Please design the third reduction gear of a small toy gearbox. Each toy has two, so we need 200,000 a year.

It turns with a 2 mm steel pin that runs in the case walls. Levels are in mm from the case's middle plane. A nylon pinion of 10 teeth, module 0.5, drives it from 10.5 mm away and spans levels 0 to 5.4. It drives a nylon wheel of 33 teeth, module 0.6, 12.9 mm away, between −4.4 and −0.4. All teeth have a 20° pressure angle. Pinions in this box have a profile shift of +0.35 and wheels −0.35.

The reductions are 3.2 in and 3.3 out. The gear runs at 285 rpm and carries at most 0.048 N m, in silicone grease.

The ratios and centres fix the teeth: a 32-tooth wheel of module 0.5 and a 10-tooth pinion of module 0.6. I mould both as one piece, so the torque never passes through the pin. The press fit, 1.94 mm on 2 mm over 6.5 mm, only keeps the gear in place along it. Beyond that the bore widens as a lead-in.

The pinion is the loaded end. At 3 mm radius it pushes with 0.048 / 0.003 = 16 N. On a 4 mm face with a form factor of about 0.25, that is 16 / (4 × 0.6 × 0.25) = 27 MPa, which acetal bears. Acetal also runs well against its two nylon mates.

The wheel is 3 mm wide, from 0.6 to 3.6, inside the span of its driver. The pinion is 5.4 mm long and overlaps the driven wheel at both sides. A ring 1 mm deep thins the wheel's web next to the pinion, so that it sinks less as it cools.

The model, in CadQuery:

```python
"""Third gear."""

import math
import cadquery as cq

DRAFT = 1
PIN_D = 2
# module, teeth, face, back, end: a wheel, its two faces, and the end of the pinion that is moulded on it
STAGES = [(0.5, 36, 14.8, 11.8, 7.3), (0.5, 32, 10.7, 8, 0), (0.5, 32, 3.6, 0.6, -4.8), (0.6, 33, -0.4, -4.4, -9.3),
          (0.8, 30, -4.9, -9.1, None)]  # the box holds two gear trains: one has the first four stages, the other all five
PINION_TEETH, PINION_W, BACKLASH, SHIFT = 10, 5.4, 0.05, 0.35
GEAR_GRIP = 6.5
PRESS = 0.06


def polar(origin, radius, angle):
    return origin[0] + radius * math.cos(math.radians(angle)), origin[1] + radius * math.sin(math.radians(angle))


def slope(angle):
    return math.tan(math.radians(angle))


def gear_outline(teeth, shift, module, level):
    """Involute teeth of 20 degrees; the first one points along X."""
    pitch, angle = module * teeth / 2, math.radians(20)
    base, root, tip = pitch * math.cos(angle), pitch - module * (1.25 - shift), pitch + module * min(1 + shift, 1.25)

    def half(radius):
        roll = math.acos(min(base / radius, 1))
        thick = module * (math.pi / 2 + 2 * shift * math.tan(angle)) - BACKLASH
        return math.degrees(thick / (2 * pitch) + math.tan(angle) - angle - math.tan(roll) + roll)

    radii = (root, (max(root, base) + tip) / 2, tip)
    outline = cq.Workplane("XY", origin=(0, 0, level))
    for k in range(teeth):
        up, down = ([polar((0, 0), r, 360 * k / teeth + way * half(r)) for r in radii] for way in (-1, 1))
        outline = outline.lineTo(*up[0]) if k else outline.moveTo(*up[0])
        outline = outline.threePointArc(up[1], up[2]).lineTo(*down[2]).threePointArc(down[1], down[0])
    return outline.close()


def dish(stage, hub_d, level, inward):
    """What thins a wheel's web, from one of its faces."""
    module, teeth, face, back, _ = stage
    depth = (face - back) / 3
    floor = level + inward * depth
    outer, inner = (module * (teeth - 4) - 2.6) / 2, hub_d / 2
    return (
        cq.Workplane("XZ")
        .polyline([(inner, level), (outer, level), (outer - depth * slope(3), floor), (inner + depth * slope(3), floor)])
        .close()
        .revolve(360, (0, 0), (0, 1))
    )


number = 2

stage, module = STAGES[number], STAGES[number + 1][0]
wheel_module, teeth, face, back, end = stage

pinion = gear_outline(PINION_TEETH, SHIFT, module, end).extrude(PINION_W)

# a lead-in for the pin
start = face - GEAR_GRIP
lead_in = (
    cq.Workplane("XZ")
    .polyline([(0, start), (PIN_D / 2, start), (PIN_D / 2 + (start - end) * slope(DRAFT), end), (0, end)])
    .close()
    .revolve(360, (0, 0), (0, 1))
)

result = (
    gear_outline(teeth, -SHIFT, wheel_module, back)
    .extrude(face - back)
    .cut(dish(stage, module * (PINION_TEETH + 4), back, 1))
    .union(pinion)
    .faces(">Z")
    .workplane(origin=(0, 0, face))
    .hole(PIN_D - PRESS)
    .cut(lead_in)
)
```
